If a loader's lift drive breaks, its ram falls up to 350 mm and must be caught softly. The ram weighs 128 kg with its load, so that's 440 J. Please design the pad that takes the blow; it may be scrapped afterwards.

It hangs under a steel plate on the ram, 150 mm wide and 20 mm thick, which can be tapped M6. It lands on the edge of a fixed steel plate, 24 mm thick. The middle 108 mm of that edge stands 9 mm higher than the rest. The ram's travel allows 25 mm of height for the pad. Keep the peak force near 80 kN, which the steelwork is built for. Oil mist is present. One per machine, 20 a year.

At 80 kN and a steadily rising force, 440 J needs 2 × 440 / 80,000 = 11 mm of crush. That is under half of the 25 mm height, so a solid pad of hard TPU, 95 Shore A, can do it. The pressure is just over 30 MPa on the struck strip. The real force still has to be tested.

The pad is 150 × 24 mm, as wide as the plate above and as deep as the edge below. It is milled from plate, since 20 a year don't pay for a mould.

Screws in the struck strip would be hit, so the two M6 sit at ±65 mm, outside the raised 108 mm. Their heads sit in 20 mm deep counterbores, on a 5 mm floor, out of reach even when the pad is crushed. Corners are chamfered 3 mm.

The part in CadQuery (millimetres):

```python
"""Top buffer, drawn upside down: the middle of the face against the ram's plate is the origin, and the struck face, where the counterbores open, is at z = 25."""

import cadquery as cq

buffer_t = 25
buffer_floor = 5
top_buffer_l, top_buffer_w, top_buffer_corner, top_buffer_holes_l = 150, 24, 3, 130
CLEARANCE = {4: 4.5, 5: 5.5, 6: 6.6, 8: 9, 12: 13.5, 16: 17.5}  # ISO 273
COUNTERBORE = {5: 10, 6: 11, 8: 15, 12: 20, 16: 26}  # DIN 974

result = (
    cq.Workplane("XY")
    .box(top_buffer_l, top_buffer_w, buffer_t, centered=(True, True, False))
    .edges("|Z")
    .chamfer(top_buffer_corner)
    .faces(">Z")
    .workplane(origin=(0, 0, buffer_t))
    .rarray(top_buffer_holes_l, 1, 2, 1)
    .cboreHole(CLEARANCE[6], COUNTERBORE[6], buffer_t - buffer_floor)
)
```
